In a 12 V, 1000 W supply the return current of one rectifier group, 65 A, has to cross the board to the other side, and the conductor should also shed the output stage's heat into air flowing back to front. It solders into two board slots, 1.8 x 11.8 mm with their length along the air stream, 39.6 mm apart across it; between them stands a choke 12 mm tall, and low parts sit just ahead of the slots. The cover is 32 mm above the board, which is 1.6 mm thick, current density may reach 5 A/mm² at most, and 200,000 are needed a year.

Copper carries 65 A in the least space. The strip is 1.5 mm thick with legs 10 mm wide, or 15 mm². A pip in each leg, 2 mm wide and 0.7 mm deep, takes 1.4 mm² of that, so 65 / 13.6 = 4.8 A/mm² at the narrowest place.

It bridges the choke as an arch, 27.75 mm high, which leaves about 4 mm under the cover. Above the legs the strip widens to 18 mm along the air stream. Air passes over both its faces, about 3,100 mm², and the density there falls to 2.4 A/mm². The wide part stays 3 mm above the board, clear of the low parts ahead of the slots.

It is stamped and bent in a progressive die, with inside radii of one thickness, then tinned so that it solders well. The legs reach 3 mm below the board's top face and stand 1.4 mm out beneath for the solder. They slide freely in the slots, and with no stop the bar could sink by up to 3 mm before soldering, onto the low parts. So each leg rests on the board's top face in two places. A foot runs 2 mm ahead of the leg, 1.1 mm past the slot's end, and a pip half-sheared out of the leg's inner face stands out 0.7 mm, 0.55 mm past the slot's side. The bar's weight falls between feet and pips, so it stands at its height without a jig. The slots' rounded ends let the bar slide 0.5 mm forward, which takes the feet 1.6 mm past them. The board's designer is therefore asked to keep 2 mm free of parts ahead of each slot, and 1.5 mm along its inner side.

The part in FreeCAD (millimetres):

```python
"""Bus bar. An arch along the air stream: it brings the right rectifiers' return over to the left, and is the output stage's heat sink."""

import FreeCAD as App
import Part
from FreeCAD import Vector

W = 68
H = 38.8
LEAD_L = 3
BAR_X, BAR_Y, BAR_TALL, BAR_T, BAR_LEG, BAR_LIFT = (23.4, 63), (159, 177), 27, 1.5, 10, 3
BAR_FOOT, PIP, PIP_OUT = 2, 2, 0.7  # the stops on the board: a foot ahead of each leg, a pip on its inner face

(left, right), (front, rear), leg = BAR_X, BAR_Y, BAR_Y[1] - BAR_LEG
half = BAR_T / 2
outer, inner = 2 * BAR_T, BAR_T  # bend radii


def arch(grow, bend):
    """A block out to the bar's centre line plus grow, its two top edges along Y rounded."""
    block = Part.makeBox(
        right - left + 2 * grow,
        rear - front,
        BAR_TALL + grow + LEAD_L,
        Vector(left - grow, front, -LEAD_L),
    )
    edges = [e for e in block.Edges if e.BoundBox.YLength > 1 and e.BoundBox.ZMin > 0]
    return block.makeFillet(bend, edges)


bar = arch(half, outer).cut(arch(-half, inner))

# it stands clear of the parts ahead of its legs
clearance = Part.makeBox(W, leg - BAR_FOOT, H + BAR_LIFT, Vector(0, 0, -H))
clearance = clearance.makeFillet(1, [e for e in clearance.Edges if e.BoundBox.XLength > 1])

# below the board's top face only the legs go on, so the feet rest on it
beneath = Part.makeBox(W, leg, H, Vector(0, 0, -H))

# each pip is half-sheared inwards and leaves its recess in the outer face
for x, inward in ((left, 1), (right, -1)):
    pip = Part.makeBox(BAR_T, PIP, PIP, Vector(x - half, rear - BAR_LEG / 2 - PIP / 2, 0))
    bar = bar.fuse(pip.translated(Vector(inward * PIP_OUT, 0, 0)))
    bar = bar.cut(pip.translated(Vector(inward * (PIP_OUT - BAR_T), 0, 0)))

result = bar.cut(clearance).cut(beneath).removeSplitter()
Part.show(result)
```
